Two sliding doors of a machine enclosure also form its roof. Their inner edges run on rails high inside the machine, and this beam carries those rails from end wall to end wall. Eight a year.

Datum: middle of the length, top face, which lies 4,423 above the floor.
- Two rails, 28 wide, lie in line on top. Each has five M8 screws, at 319, 1,024, 1,729, 2,434 and 3,139 to its side of the middle.
- Stop buffers on M12 screws stand at 89 and 3,369 on each side.
- A bracket on each end wall supports the beam from 3,412 outward, with M10 screws from below at 3,437 and 3,502. The walls' inner edges are 7,093 apart.
- The doors put 2.1 kN on the rails, half of it near the middle when shut; the rails weigh 34 kg.
- A hose boom travels beneath: no posts, and nothing below 4,120 from the floor.
- Total sag up to 5.

With no post allowed, sag over 6,825 between the brackets decides the section. I take mild steel box, 101.6 × 254 × 4.76, with a second moment of 26.6 million mm⁴. It is sawn, drilled, tapped and painted.

Even if all the door load stood at mid-span, it would bend the beam by 2,100 × 6,825³ / (48 × 210,000 × 26.6 million) = 2.5. The beam's own 183 kg and the rails add 5 × 2,130 × 6,825³ / (384 × 210,000 × 26.6 million) = 1.6. That makes 4.1 of the 5 allowed. The underside is at 4,169, above the boom's limit.

A closed box has no inside to reach for nuts, so every screw is threaded into the wall. At 4.76 it gives an M8 nearly four turns and an M10 three. Rails and buffers are tapped into the top, the brackets into the bottom, all on the centreline.

The length of 7,060 leaves 16 at each end to lower the beam between the walls.

CAD program (OpenSCAD, mm):

```openscad
// Head beam.

$fn = 96;

LENGTH = 7200;
DOOR_STROKE = 1630;
SHEET = 2.66;
PLATE = 4.76;
BEAM_W = 101.6;
BUFFER_D = 50;
DOOR_Y = 1056;
CARRIAGE_Y = 740;
CARRIAGE_L = 120;
HEAD_BEAM_H = 254;
SIDES = [-1, 1];
eps = 0.1;

RAIL_BEAM_L = LENGTH - 140;
RAIL_L = DOOR_STROKE + 2 * CARRIAGE_Y + CARRIAGE_L - 10;
RAIL_MIDDLE = LENGTH / 2 - DOOR_Y - DOOR_STROKE / 2;

// Screw diameters, and the places of the screws along the beam
RAIL_SCREW_D = 8;
RAIL_SCREWS = [for (s = SIDES, y = spread(200 - RAIL_L / 2, RAIL_L / 2 - 200, 5)) s * RAIL_MIDDLE + y];
DOOR_BUFFER_SCREW_D = 12;
DOOR_BUFFERS = [for (s = SIDES, t = [1, -1]) s * (RAIL_MIDDLE + t * (RAIL_L + 10 + BUFFER_D) / 2)];
RAIL_BRACKET_SCREW_D = 10;
RAIL_BRACKET_SCREWS = [for (s = SIDES, y = [95, 160]) s * (LENGTH / 2 - SHEET - y)];

function spread(first, last, count) =
    [for (k = [0 : count - 1]) first + (last - first) * k / (count - 1)];

// Tapped holes through a wall whose top is at z = 0, at their thread diameter.
module tap(d, places) {
    for (y = places)
        translate([0, y, -PLATE - eps])
            cylinder(d = d, h = PLATE + 2 * eps);
}

module oblong(u0, u1, v0, v1, radius) {
    offset(r = radius) offset(delta = -radius)
        translate([u0, v0]) square([u1 - u0, v1 - v0]);
}

// A prism along y, centred on the origin, from an (x, z) section.
module prism(length) {
    rotate([90, 0, 0]) linear_extrude(height = length, center = true) children();
}

module rail_beam(height) {
    difference() {
        prism(RAIL_BEAM_L)
            oblong(-BEAM_W / 2, BEAM_W / 2, -height, 0, 1.5 * PLATE);
        prism(RAIL_BEAM_L + 2 * eps)
            oblong(PLATE - BEAM_W / 2, BEAM_W / 2 - PLATE, PLATE - height, -PLATE, 0.5 * PLATE);
        tap(RAIL_SCREW_D, RAIL_SCREWS);
        tap(DOOR_BUFFER_SCREW_D, DOOR_BUFFERS);
    }
}

difference() {
    rail_beam(HEAD_BEAM_H);
    translate([0, 0, PLATE - HEAD_BEAM_H])
        tap(RAIL_BRACKET_SCREW_D, RAIL_BRACKET_SCREWS);
}
```
